A slip clutch in a toy's gear train needs a shaft that carries it and holds its spring compressed. Positions are along the shaft, in mm, on the gear case's own scale.

- Rear bearing: bore 2.1, from 2.6 to 4.1. A leg swings just behind it, so nothing may stand out.
- Drive pinion: bore 1.95, from 4.3 to 8.8, fixed to the shaft.
- Clutch wheel: bore 2.2, from 8.8 to 13.4; it turns and slides 0.5 forward when the clutch slips.
- Spring: 4.9 outside, 4.2 inside, pushes forward with 1.4 to 1.6 N; its front end must seat at 18.8.
- Front bearing: bore 2.1, from 19.9 to 22.4.
- Torque 6 mN m at 450 rpm; dry indoor use with grease.
- 100,000 a year.

Strength is no issue: 6 mN m in a 2 mm shaft is about 4 MPa. The question is how to seat the spring cheaply. A clip would need a groove and one more piece, and turning would cut a 5.2 mm bar down to 2 mm over almost its whole length. Heading wire makes the collar from the same steel without waste.

The collar is 5.2 mm across, to cover the 4.9 mm spring, and 0.8 mm thick. It ends at 19.6, which leaves 0.3 mm before the front bearing. Its edges are broken by 0.2 mm, which leaves a flat 4.8 mm across: 0.1 mm less than the spring, but beyond the middle of its wire, at 4.55 mm.

The shaft runs from 2.9 to 22.3, so its rear end lies 0.3 mm inside the case wall. The shaft can slide back 0.2 mm before the pinion meets the rear bearing, and even then its end stays 0.1 mm inside; a shaft that began at 2.7 would stand 0.1 mm out toward the leg. Both ends are chamfered to find their bores. It is knurled where the pinion is pressed on, and nickel plated against rust. The program leaves the knurl out: it lies between 4.3 and 8.8, and may be 2.1 mm across at most, as the clutch wheel with its 2.2 mm bore goes on over it.

CAD program (CadQuery, mm):

```python
"""Clutch shaft."""

import cadquery as cq

PIN = 2.0
WHEEL_Y = (8.8, 11)
CLUTCH_SPRING = dict(wire=0.35, outer=4.9, active_coils=5, free_length=12.2, fitted_length=7.8)
SHAFT_Y, SHAFT_COLLAR, SHAFT_COLLAR_T, SHAFT_BREAK = (2.9, 22.3), 5.2, 0.8, 0.2

SPRING_SEAT = WHEEL_Y[1] + CLUTCH_SPRING["fitted_length"]


def make_clutch_shaft():
    """Its collar seats the spring. The knurl under the pinion is not drawn."""
    collar = (
        cq.Workplane("XY", origin=(0, 0, SPRING_SEAT))
        .circle(SHAFT_COLLAR / 2)
        .extrude(SHAFT_COLLAR_T)
        .edges("%CIRCLE")
        .chamfer(SHAFT_BREAK)
    )
    pin = (
        cq.Workplane("XY", origin=(0, 0, SHAFT_Y[0]))
        .circle(PIN / 2)
        .extrude(SHAFT_Y[1] - SHAFT_Y[0])
        .edges("%CIRCLE")
        .chamfer(SHAFT_BREAK)
    )
    return collar.union(pin)


result = make_clutch_shaft()
```
